This part carries an outdoor solar light 2 to 2.5 m up a house wall. Distances are from the wall face.
- It takes ordinary 4 mm pan-head screws, heads up to 8 mm. One person on a ladder hangs the assembled light on screws already in the wall, then secures it.
- The light tilts on a horizontal M3 screw 49 mm out. Its fork has a 9 mm slot between cheeks of 9.5 mm radius, with room for a 6.7 mm radius round the screw. It squeezes this part with 210 N, and friction holds the angle.
- Travel runs from straight out to 90 degrees down. Straight out, a stop in the slot faces the wall 3.5 mm behind the screw. At 90 degrees, the light's keel lies 8.7 mm from the screw, along this part.
- Worst load: 50 N, 134 mm to one side and 97 mm out.
- Sun, rain, frost; 100,000 a year.

The load twists the part with 50 N × 134 mm = 6.7 Nm, so a round arm suits it: 17 mm across, hollow with a 2.6 mm wall, which also moulds evenly. It is injection moulded in UV-stabilised PC-ABS, with the core entering from the wall face.

The plate is 43 × 51 × 3 mm. Two keyholes with 8.5 mm entries drop over screws 24 mm apart, and two 4.5 mm holes sit 38.5 mm below the hanging position.

The arm ends in a flat tongue 9 mm thick that fills the fork's slot. Its flats begin 10 mm behind the screw, 0.5 mm clear of the cheeks. Its eye has a radius of 6.5 mm, and the step back to the round arm, 3.5 mm behind the screw, meets the upper stop. The arm's own side meets the keel at 90 degrees.

The 13 × 9 mm tongue is the weakest section, at about 28 MPa in shear. That leaves little margin and needs a test.

CAD program (CadQuery, mm):

```python
"""Wall bracket."""

from math import radians, tan
import cadquery as cq

RIB = 1.2
DRAFT = 1
SLOPE = tan(radians(DRAFT))
BOLT_HOLE = 3.2
FORK_R = 9.5
TONGUE_W, TONGUE_R, ARM_STEP, ARM_WALL = 9, 6.5, 3.5, 2.6
PLATE_W, PLATE_T, PLATE_RIB_X = 43, 3, 17
PLATE_FOOT, PLATE_TOP = -15, 36  # its lower and upper edges, from the arm's axis
PLATE_HOLE, PLATE_HOLE_X, PLATE_HOLE_Y = 4.5, 12, -9.5  # for 4 mm wall screws, one hole each side; the keyholes stand at the same x
KEYHOLE_D, KEYHOLE_Y, KEYHOLE_L = 8.5, 29, 8  # pass such a screw's pan head
ARM_D, ARM_L, ARM_BLEND = 17, 49, 2
ARM_END = ARM_L - FORK_R - 0.5

length = ARM_L - ARM_STEP - PLATE_T
root, neck = ARM_D / 2 + length * SLOPE * 0.6, ARM_END - 9
height, middle = PLATE_TOP - PLATE_FOOT, (PLATE_TOP + PLATE_FOOT) / 2

bracket = (
    cq.Workplane("XY", origin=(0, middle, 0))
    .sketch()
    .rect(PLATE_W, height)
    .vertices()
    .fillet(2.5)
    .finalize()
    .extrude(PLATE_T, taper=2 * DRAFT)
    .faces(">Z")
    .edges()
    .fillet(0.5)
)
bracket = (
    bracket.union(cq.Solid.makeCone(root, ARM_D / 2, length, pnt=cq.Vector(0, 0, PLATE_T)))
    .edges("%CIRCLE")
    .filter(lambda e: abs(e.radius() - root) < 0.01)
    .fillet(ARM_BLEND)
)
ribs = (
    cq.Workplane("XY", origin=(0, 0, PLATE_T))
    .pushPoints([(-PLATE_RIB_X, middle), (PLATE_RIB_X, middle)])
    .box(RIB, height - 1.4, 0.5, centered=(True, True, False))
)
bracket = bracket.union(ribs)

holes = (
    cq.Workplane("XY")
    .pushPoints([(x, PLATE_HOLE_Y) for x in (-PLATE_HOLE_X, PLATE_HOLE_X)])
    .circle(PLATE_HOLE / 2)
    .extrude(PLATE_T)
)
keyholes = (
    cq.Workplane("XY")
    .pushPoints([(x, KEYHOLE_Y - KEYHOLE_L) for x in (-PLATE_HOLE_X, PLATE_HOLE_X)])
    .circle(KEYHOLE_D / 2)
    .extrude(PLATE_T)
)
slots = (
    cq.Workplane("XY")
    .pushPoints([(x, KEYHOLE_Y - KEYHOLE_L / 2) for x in (-PLATE_HOLE_X, PLATE_HOLE_X)])
    .slot2D(KEYHOLE_L + PLATE_HOLE, PLATE_HOLE, 90)
    .extrude(PLATE_T)
)
bracket = bracket.cut(holes).cut(keyholes).cut(slots)

# flats and eye of the tongue
flats = (
    cq.Workplane("XY", origin=(0, 0, ARM_END))
    .pushPoints([(-(TONGUE_W + ARM_D) / 2, 0), ((TONGUE_W + ARM_D) / 2, 0)])
    .box(ARM_D, 2 * ARM_D, ARM_D, centered=(True, True, False))
)
tongue = (
    cq.Workplane("YZ", origin=(0, 0, ARM_L))
    .moveTo(-TONGUE_R - 0.05, -ARM_STEP)
    .lineTo(TONGUE_R + 0.05, -ARM_STEP)
    .lineTo(TONGUE_R, 0)
    .threePointArc((0, TONGUE_R), (-TONGUE_R, 0))
    .close()
    .extrude(TONGUE_W / 2, both=True)
)
bolt = (
    cq.Workplane("YZ", origin=(0, 0, ARM_L))
    .circle(BOLT_HOLE / 2)
    .extrude(TONGUE_W / 2, both=True)
)
bracket = bracket.cut(flats).union(tongue).cut(bolt)

bracket = bracket.cut(cq.Solid.makeCone(root - ARM_WALL, ARM_D / 2 - ARM_WALL, neck))
# the bore narrows into the tongue
funnel = (
    cq.Workplane("XY", origin=(0, 0, neck))
    .slot2D(ARM_D - 2 * ARM_WALL - 0.2, ARM_D - 2 * ARM_WALL - 0.6, 90)
    .workplane(offset=ARM_END - 1 - neck)
    .slot2D(ARM_D - 2 * ARM_WALL - 1.5, TONGUE_W - 2 * ARM_WALL - 0.6, 90)
    .loft()
)
pocket = (
    cq.Workplane("XY", origin=(0, 0, ARM_END - 1))
    .slot2D(ARM_D - 2 * ARM_WALL - 1.5, TONGUE_W - 2 * ARM_WALL - 0.6, 90)
    .extrude(5, taper=DRAFT)
)
bracket = bracket.cut(funnel).cut(pocket)

result = bracket
```
